Part: the outboard skin of a drone's port tail fin. Quantity: 50 a year.

The datum is the leading edge at the fin's top, x down the fin, y aft. The fin's skins are 323 long. The leading edge moves forward by 105 towards the bottom; the rudder's hinge line goes from y 129 at the top to y 94 at the bottom. The section is symmetrical and about 25 thick throughout.

The skin meets the inboard skin at the leading edge and ends 6 ahead of the hinge line. It is bonded to ribs at x 22 and x 296, to a web 10 ahead of the hinge line, and at each end to a spigot that reaches in by 11.5. All servo access is from the other side.

Pressure from the air reaches about 0.5 kPa. It sees sun, rain and the wash of a propeller.

Nothing opens through this side, so the skin stays a plain shell: one sheet of PC, vacuum-formed over a half mould, trimmed and painted. The mould is small and cheap, which suits 50 a year.

It is 1 mm thick. There are about 270 between the ribs with nothing under the skin but the web at its rear edge, so the skin's own curve has to keep it stiff there; at 0.5 kPa that is a light duty.

From 123 wide at the top it grows to 193 at the bottom, and it runs straight from one end section to the other. The mould therefore needs only two sections and straight lines between them.

The split lies on the leading edge, where the section has a little draft for release. The edge stands back by 0.09, half of the glue line between the two skins.

The part in build123d (millimetres):

```python
"""Port fin outer skin. y counts from the drone's nose, so the datum, the leading edge at the fin's top, lies at y = 2373; z points outboard."""

import math
from typing import NamedTuple
from build123d import *

RIM = 0.09  # half the glue line where two shells butt
FLAP, HEEL, TRAILING_EDGE = 55, 8, 0.8  # chord behind the hinge line; half thickness there and at the edge
SKIN, SKIN_END = 1, 6  # the skins end this far ahead of the hinge line
BOOM_Z = 478
TAIL_Z = 838
FIN_CANT = 28
CORNER_R = 50
CORNER_RUN = 15
FIN_STUB = 40
CORNER_TANGENT = CORNER_R * math.tan(math.radians(90 - FIN_CANT) / 2)
FIN_REACH = (TAIL_Z - BOOM_Z) / math.cos(math.radians(FIN_CANT)) - CORNER_TANGENT - CORNER_RUN  # from the corner to the boom's axis


class Panel(NamedTuple):
    """A straight-tapered lifting surface. Each pair holds at its two ends."""
    x: tuple
    nose: tuple
    hinge: tuple
    thick: tuple
    camber: float = 0
    heel: tuple = (HEEL, HEEL)


FIN = Panel((0, round(FIN_REACH) - FIN_STUB), (2373, 2268), (2502, 2467), (0.135, 0.1))


def between(pair, share):
    return pair[0] + (pair[1] - pair[0]) * share


def spline(points):
    return Edge.make_spline(points, parameters=[float(k) for k in range(len(points))])


def closed(*edges):
    """The face that these edges bound, with a straight line wherever one doesn't reach the next."""
    ring = []
    for edge, following in zip(edges, edges[1:] + edges[:1]):
        ring.append(edge)
        if (edge @ 1 - following @ 0).length > 1e-5:
            ring.append(Edge.make_line(edge @ 1, following @ 0))
    return Face(Wire(ring))


def rod(d, start, end):
    start, end = Vector(start), Vector(end)
    return Solid.make_cylinder(d / 2, (end - start).length, Plane(start, z_dir=end - start))


def point(place, x=0, y=0, z=0):
    return (place * Pos(x, y, z)).position


def aerofoil(chord, thick, camber, heel, side, inset, stop):
    """(y, z) along the upper (side 1) or lower surface, from the leading edge to stop ahead of the trailing edge. z = 0 runs from the nose to the hinge line."""
    box, count = chord - FLAP, 14

    def naca(y):
        s = y / chord
        return 5 * thick * chord * (0.2969 * s ** 0.5 - 0.126 * s - 0.3516 * s ** 2 + 0.2843 * s ** 3 - 0.1015 * s ** 4)

    def point(t):
        y = (chord - stop) * t * t
        if y > box:
            return Vector(y, -4 * camber * (y - box) + side * between((heel, TRAILING_EDGE), (y - box) / FLAP))
        half = naca(y) + (heel - naca(box)) * (y / box) ** 3
        return Vector(y + 0.06 * half * (1 - t) ** 2, 4 * camber * y * (1 - y / box) + side * half)  # with draft at the nose

    points = [(inset, 0)]
    for k in range(1, count + 1):
        here, way = point(k / count), (point(k / count) - point(k / count - 1e-4)).normalized()
        points.append((here.X + side * inset * way.Y, here.Y - side * inset * way.X) if k < count else (here.X, here.Y - side * inset / way.X))
    return points


def share(panel, x):
    return (x - panel.x[0]) / (panel.x[1] - panel.x[0])


def surface(panel, x, side, inset=0, stop=FLAP + SKIN_END):
    """Points along one surface of a panel at x."""
    ends = [[Vector(panel.x[k], panel.nose[k] + y, z) for y, z in
             aerofoil(panel.hinge[k] + FLAP - panel.nose[k], panel.thick[k], panel.camber, panel.heel[k], side, inset, stop)] for k in (0, 1)]
    return [between(pair, share(panel, x)) for pair in zip(*ends)]


def skin_section(panel, x, side):
    outside, inside = ([nose + Vector(0, 0, side * RIM), *rest] for nose, *rest in (surface(panel, x, side, inset) for inset in (0, SKIN)))
    return closed(spline(outside), spline(inside[::-1]))


panel = FIN
side = 1
openings = ()
holes = ()

with BuildPart() as part:
    loft([skin_section(panel, x, side) for x in panel.x], ruled=True)
    for opening in openings:
        extrude(opening, 50, dir=(0, 0, side), mode=Mode.SUBTRACT)
    for x, y, d in holes:
        add(rod(d, (x, y, 0), (x, y, 40 * side)), mode=Mode.SUBTRACT)

result = part.part
```
